This body carries and heats one 150 mm SEMI M1 wafer, flat towards +Y, at up to 480 °C in vacuum with WF6 and NF3 plasma; 200 are needed a year. Heights count from its wafer-side rim: a 6.1 mm heating element lies at 37 in loops of radius 46.5 and 73.5, under a cap with 11.9 mm bands, its legs rising at x = ±11; a 67.9 mm stem flange seats at 48; a ring closes a gas space round the rim, bearing at 27.5 between radii 86.5 and 89.5 and on radius 83 near the back; and 8 mm tubes end at 42, for argon at (0, 0), suction at (0, −12) and a 3 mm thermocouple at (0, 12). Four 9.85 mm lift-pin guides, 28 long, sit at radius 61.5, ±41° from the X axis on both sides, each kept in by a snap ring of 0.8 mm wire at 50.5. Suction of 8 kPa must hold the wafer with 60 N, argon must leave evenly under its edge, and the room is 200 mm across.

6061 spreads heat well, brazes and welds. I turn the platen from bar, 180 mm across and 52 thick, and mill and drill the rest. Suction grooves 2 mm wide and 0.4 deep reach radius 53, so 8 kPa holds 71 N, and the lift holes stay outside them.

The pocket is 150.3 mm, just above the largest wafer, with ten lugs sloped at 60° to guide it in. Argon runs through eight 2 mm channels, drilled straight from the rim, to a manifold and up 24 nozzles into a groove under the wafer. A land 0.7 wide and 0.15 below the wafer throttles it evenly.

The element's bed is 6.0 mm for a 6.1 mm sheath, so that it is gripped. The cap's seat swings out round the lift guides to leave 3 mm of wall, and its 4.5 mm corners take an 8 mm cutter. The thermocouple well stops 4 mm short of the wafer seat.

CAD program (CadQuery, mm):

```python
"""Platen."""

import math
import cadquery as cq

PLATEN_R = 90
PLATEN_H = 52
SEAM_Z, NECK_R, NECK_CHAMFER, EDGE = 27.5, 83, 1.5, 0.5
LINE_Z, LINE_W, LINE_DEEP = 5.5, 0.8, 0.3
WAFER_D, FLAT, FLAT_SHORTEST = 150, 57.5, 55
POCKET_D, POCKET_DEEP, POCKET_SLOPE = 150.3, 2, 30  # the least that takes the wafer cold
MOAT_R, MOAT_W, MOAT_Z = 71.8, 1.5, 5  # purge groove under the wafer
THROTTLE_W, THROTTLE = 0.7, 0.15  # the land outside it leaves a slit under the wafer that evens out the flow
GUTTER_W, GUTTER_Z, LUGS, LUG_W = 4, 2.5, 10, 3  # the gas leaves round the wafer's edge, between sloped lugs
CHUCK_RADII, CHUCK_W, CHUCK_DEEP, SPOKES = range(12, 53, 5), 2, 0.4, 8  # vacuum grooves
GUTTER_R = MOAT_R + THROTTLE_W + (MOAT_W + GUTTER_W) / 2
FOOT_R = POCKET_D / 2 - THROTTLE * math.tan(math.radians(POCKET_SLOPE))
PURGE_AT, VACUUM_AT, VACUUM_D = (0, 0), (0, -CHUCK_RADII[0]), 3
PLENUM_D, PLENUM_Z = 6.5, 28
CHANNEL_D, CHANNEL_Z, CHANNELS = 2, 30, 8
MANIFOLD_R, MANIFOLD_W = 80, 5
NOZZLE_D, NOZZLE_R, NOZZLES = 1.5, 82, 24
TUBE_D = 8
SOCKET_Z = 42
BRAZE_PLAY = 0.15
LIFT_R = 61.5
LIFT_ANGLE = 41
LIFT_WALL = 3  # the cap's seam swings out round each guide
LIFT_CLEAR, LIFT_SINK = 5.5, 8  # the pins run in the sleeves only, and their heads sink in
SLEEVE_D = 10
SLEEVE_L = 28
SLEEVE_NOSE_L = 2
SNAP_WIRE = 0.8
SNAP_GROOVE = 1
PICK_D, PICK_DEEP = 4, 3  # a notch lets a pick behind the ring
INNER_R, OUTER_R, CAP_W = 46.5, 73.5, 12
ELEMENT_Z, RETURN_ANGLE, LEAD_X, COLD_Y, STRAIGHT = 37, 125, 11, 19, 8
SHEATH_TOP = 200
BED_D = 6  # platen and cap press the sheath, so that its heat passes
TONGUE_Y, CAP_ROUND = 17.5, 4.5  # covers the leads behind the stem
BEND_R, MID_R = (OUTER_R - INNER_R) / 2, (OUTER_R + INNER_R) / 2
INNER_ANGLE = math.degrees(math.acos((BEND_R + LEAD_X) / (INNER_R - BEND_R)))
WELD_PLAY = 0.1  # on the diameters of flange and neck
FLANGE_D = 68
STEM_Z = 48
PROBE_AT = (0, 12)
WELL_D, WELL_Z, WELL_CONE = 3.2, 6, 4.6


def polar(r, angle):
    return r * math.cos(math.radians(angle)), r * math.sin(math.radians(angle))


LIFT_ANGLES = [side + way * LIFT_ANGLE for side in (0, 180) for way in (1, -1)]
LIFTS = [polar(LIFT_R, angle) for angle in LIFT_ANGLES]
PICKS = [polar(LIFT_R, angle + math.degrees(SLEEVE_D / 2 / LIFT_R)) for angle in LIFT_ANGLES]
SKEW = math.degrees(math.atan(STRAIGHT / MID_R))
OUTER_ANGLE = math.degrees(math.acos((BEND_R - LEAD_X) / math.hypot(MID_R, STRAIGHT)))
OUT_Y = polar(math.hypot(MID_R, STRAIGHT), OUTER_ANGLE)[1]
IN_Y = math.sqrt((INNER_R - BEND_R) ** 2 + STRAIGHT ** 2 - (BEND_R + LEAD_X) ** 2)
EXIT_ANGLE = math.degrees(math.atan(IN_Y / (BEND_R + LEAD_X)) - math.atan(STRAIGHT / (INNER_R - BEND_R)))
BENDS = [(BEND_R, OUTER_ANGLE - SKEW - 180), (OUTER_R, RETURN_ANGLE - OUTER_ANGLE + 2 * SKEW - 360), (BEND_R, -180),
         (INNER_R, 360 + EXIT_ANGLE - RETURN_ANGLE - SKEW), (BEND_R, 180 - EXIT_ANGLE)]


def heated_path():
    heading = 90
    end = cq.Vector(-LEAD_X, OUT_Y, ELEMENT_Z)
    edges = [cq.Edge.makeLine(cq.Vector(-LEAD_X, COLD_Y, ELEMENT_Z), end)]
    for (radius, angle), straight in zip(BENDS, [STRAIGHT] * 4 + [IN_Y - COLD_Y]):
        side = math.copysign(90, angle)
        center = end + cq.Vector(*polar(radius, heading + side))
        middle, bent = [center + cq.Vector(*polar(radius, heading - side + turn)) for turn in (angle / 2, angle)]
        edges.append(cq.Edge.makeThreePointArc(end, middle, bent))
        heading += angle
        end = bent + cq.Vector(*polar(straight, heading))
        edges.append(cq.Edge.makeLine(bent, end))
    return edges


def lead_path(x):
    y, z = polar(BEND_R, 225)
    top, foot = cq.Vector(x, 0, ELEMENT_Z + BEND_R), cq.Vector(x, BEND_R, ELEMENT_Z)
    return [cq.Edge.makeLine(cq.Vector(x, 0, SHEATH_TOP), top),
            cq.Edge.makeThreePointArc(top, cq.Vector(x, BEND_R + y, ELEMENT_Z + BEND_R + z), foot),
            cq.Edge.makeLine(foot, cq.Vector(x, COLD_Y, ELEMENT_Z))]


def element(d):
    path = cq.Wire.assembleEdges([*lead_path(-LEAD_X), *heated_path(), *lead_path(LEAD_X)[::-1]])
    start = cq.Plane((-LEAD_X, 0, SHEATH_TOP), (1, 0, 0), (0, 0, -1))
    return cq.Workplane(start).circle(d / 2).sweep(path, transition="transformed")


def cap_outline():
    """Two bands over the loops, a bridge over the return bend and a tongue over the leads."""
    half = CAP_W / 2
    base = (0, 0, ELEMENT_Z)
    inner, outer = INNER_R + half, OUTER_R - half

    # The island between the bands swings out round the lift-pin guides
    guide = SLEEVE_D / 2 + LIFT_WALL
    round_r, reach = outer + CAP_ROUND, guide + CAP_ROUND
    swing = math.degrees(math.acos((LIFT_R ** 2 + round_r ** 2 - reach ** 2) / (2 * LIFT_R * round_r)))
    lean = math.degrees(math.asin(polar(round_r, swing)[1] / reach))
    island = (
        cq.Workplane("XY", origin=base)
        .moveTo(*polar(inner, OUTER_ANGLE))
        .threePointArc((0, -inner), polar(inner, RETURN_ANGLE))
        .tangentArcPoint(polar(outer, RETURN_ANGLE), relative=False)
    )
    for angle in reversed(LIFT_ANGLES):
        x, y = polar(LIFT_R, angle)
        (x1, y1), (x2, y2) = polar(guide, angle - lean), polar(guide, angle + lean)
        for point in (polar(outer, angle - swing), (x + x1, y + y1), (x + x2, y + y2), polar(outer, angle + swing)):
            island = island.tangentArcPoint(point, relative=False)
    island = (
        island.tangentArcPoint(polar(outer, OUTER_ANGLE), relative=False)
        .tangentArcPoint(polar(inner, OUTER_ANGLE), relative=False)
        .close()
        .extrude(PLATEN_H)
    )

    x, y = LEAD_X + half, polar(INNER_R - BEND_R, INNER_ANGLE)[1]
    middle = (
        cq.Workplane("XY", origin=base)
        .moveTo(-x, y)
        .lineTo(-x, TONGUE_Y + CAP_ROUND)
        .tangentArcPoint((CAP_ROUND - x, TONGUE_Y), relative=False)
        .lineTo(x - CAP_ROUND, TONGUE_Y)
        .tangentArcPoint((x, TONGUE_Y + CAP_ROUND), relative=False)
        .lineTo(x, y)
        .tangentArcPoint(polar(INNER_R - half, INNER_ANGLE), relative=False)
        .tangentArcPoint(polar(INNER_R - half, 180 - INNER_ANGLE), relative=False)
        .tangentArcPoint((-x, y), relative=False)
        .close()
        .extrude(PLATEN_H)
    )
    return cq.Workplane("XY", origin=base).circle(OUTER_R + half).extrude(PLATEN_H).cut(island).cut(middle)


def flat_drop(length):
    return (WAFER_D - math.sqrt(WAFER_D ** 2 - length ** 2)) / 2


def wafer_line(r, flat=FLAT, z=0):
    """Runs parallel to the wafer's edge and its flat."""
    y = r - flat_drop(flat)
    x = math.sqrt(r ** 2 - y ** 2)
    return cq.Workplane("XY", origin=(0, 0, z)).moveTo(-x, y).threePointArc((0, -r), (x, y)).close()


def gutters():
    """One gutter lies along the flat, between the two lugs that clock the wafer; the others are arcs."""
    r, gap = GUTTER_R, LUG_W + GUTTER_W
    corner, lug = math.degrees(math.asin(FLAT / WAFER_D)), math.degrees(gap / r)
    pitch = (360 - 2 * corner + lug) / (LUGS - 1)
    inner, outer = r - GUTTER_W / 2, r + GUTTER_W / 2
    slots = cq.Workplane("XY").moveTo(0, r - flat_drop(FLAT)).slot2D(FLAT - 2 * gap + GUTTER_W, GUTTER_W)
    for i in range(LUGS - 1):
        start = 90 + corner + i * pitch
        end = start + pitch - lug
        slots = (
            slots.moveTo(*polar(inner, start))
            .threePointArc(polar(inner, (start + end) / 2), polar(inner, end))
            .tangentArcPoint(polar(outer, end), relative=False)
            .threePointArc(polar(outer, (start + end) / 2), polar(outer, start))
            .tangentArcPoint(polar(inner, start), relative=False)
            .close()
        )
    return slots.extrude(GUTTER_Z)


def nozzles():
    """Each nozzle's mouth in the purge groove, and its way to the manifold."""
    for angle in range(0, 360, 360 // NOZZLES):
        x, y = polar(MOAT_R, angle)
        mouth = cq.Vector(x, min(y, MOAT_R - flat_drop(FLAT)), GUTTER_Z)
        yield mouth, cq.Vector(*polar(NOZZLE_R, angle), SEAM_Z) - mouth


seat, bed = cap_outline(), element(BED_D)
neck = NECK_R - WELD_PLAY / 2
platen = (
    cq.Workplane("XZ")
    .polyline([(0, 0), (PLATEN_R - EDGE, 0), (PLATEN_R, EDGE),
               (PLATEN_R, LINE_Z), (PLATEN_R - LINE_DEEP, LINE_Z),
               (PLATEN_R - LINE_DEEP, LINE_Z + LINE_W), (PLATEN_R, LINE_Z + LINE_W),
               (PLATEN_R, SEAM_Z - EDGE), (PLATEN_R - EDGE, SEAM_Z), (MANIFOLD_R, SEAM_Z),
               (MANIFOLD_R, SEAM_Z + MANIFOLD_W), (neck, SEAM_Z + MANIFOLD_W), (neck, PLATEN_H - NECK_CHAMFER),
               (neck - NECK_CHAMFER, PLATEN_H), (FLANGE_D / 2, PLATEN_H), (FLANGE_D / 2, STEM_Z), (0, STEM_Z)])
    .close()
    .revolve(360, (0, 0, 0), (0, 1, 0))
)

# Sloped pocket down to the throttle land, purge groove, gutters, and the seat inside them
pocket_z = POCKET_DEEP + THROTTLE
mouth_r = FOOT_R + pocket_z * math.tan(math.radians(POCKET_SLOPE))
pocket = cq.Solid.makeLoft(
    [wafer_line(mouth_r, FLAT_SHORTEST).val(), wafer_line(FOOT_R, FLAT_SHORTEST, pocket_z).val()], True
)
platen = (
    platen.cut(cq.Workplane(obj=pocket))
    .cut(wafer_line(MOAT_R + MOAT_W / 2).extrude(MOAT_Z))
    .cut(gutters())
    .union(wafer_line(MOAT_R - MOAT_W / 2, z=POCKET_DEEP).extrude(MOAT_Z - POCKET_DEEP))
)
grooves = (
    cq.Workplane("XZ")
    .pushPoints([(r, POCKET_DEEP) for r in CHUCK_RADII])
    .rect(CHUCK_W, 2 * CHUCK_DEEP)
    .revolve(360, (0, 0, 0), (0, 1, 0))
)
platen = platen.cut(grooves)

# Spokes link the vacuum grooves.
spokes = (
    cq.Workplane("XY")
    .polarArray((CHUCK_RADII[0] + CHUCK_RADII[-1]) / 2, 0, 360, SPOKES)
    .rect(CHUCK_RADII[-1] - CHUCK_RADII[0], CHUCK_W)
    .extrude(POCKET_DEEP + CHUCK_DEEP)
)
platen = platen.cut(spokes)

# Seat of the cap, slots for the rising leads, bed of the element
platen = platen.cut(seat)
for x in (-LEAD_X, LEAD_X):
    slot = (
        cq.Workplane("XY", origin=(x, 0, ELEMENT_Z))
        .box(BED_D, INNER_R, PLATEN_H, centered=(True, False, False))
        .edges("|X")
        .fillet(BEND_R)
    )
    platen = platen.cut(slot)
platen = platen.cut(bed)

# Tube sockets, purge plenum, suction hole, thermocouple well
for at, d, floor in ((PURGE_AT, PLENUM_D, PLENUM_Z), (VACUUM_AT, VACUUM_D, 0), (PROBE_AT, WELL_D, WELL_Z)):
    platen = (
        platen.copyWorkplane(cq.Workplane("XY", origin=(0, 0, STEM_Z)))
        .pushPoints([at])
        .cboreHole(d, TUBE_D + BRAZE_PLAY, STEM_Z - SOCKET_Z, STEM_Z - floor)
    )
platen = (
    platen.copyWorkplane(cq.Workplane("XY", origin=(0, 0, SOCKET_Z)))
    .pushPoints([PROBE_AT])
    .cskHole(WELL_D, WELL_CONE, 90, WELL_CONE)
)

# Purge channels and nozzles
channel = (
    cq.Workplane("YZ", origin=(PLENUM_D / 2 - EDGE, 0, CHANNEL_Z))
    .circle(CHANNEL_D / 2)
    .extrude(NECK_R - PLENUM_D / 2 + EDGE)
)
for i in range(CHANNELS):
    platen = platen.cut(channel.rotate((0, 0, 0), (0, 0, 1), (i + 0.5) * 360 / CHANNELS))
for mouth, way in nozzles():
    nozzle = (
        cq.Workplane(cq.Plane(mouth + way * 0.5, normal=way))
        .circle(NOZZLE_D / 2)
        .extrude((way.Length + NOZZLE_D) / 2, both=True)
    )
    platen = platen.cut(nozzle)

# Lift-pin holes
platen = (
    platen.copyWorkplane(cq.Workplane(cq.Plane((0, 0, POCKET_DEEP), (1, 0, 0), (0, 0, -1))))
    .pushPoints(LIFTS)
    .cskHole(LIFT_CLEAR, LIFT_SINK, 90, PLATEN_H)
)
platen = (
    platen.copyWorkplane(cq.Workplane("XY", origin=(0, 0, PLATEN_H)))
    .pushPoints(LIFTS)
    .hole(SLEEVE_D, SLEEVE_L)
    .pushPoints(PICKS)
    .hole(PICK_D, PICK_DEEP)
)
snap_grooves = (
    cq.Workplane("XY", origin=(0, 0, PLATEN_H - SLEEVE_NOSE_L))
    .pushPoints(LIFTS)
    .circle((SLEEVE_D + SNAP_WIRE) / 2)
    .extrude(SNAP_GROOVE)
)
platen = platen.cut(snap_grooves)

result = platen
```
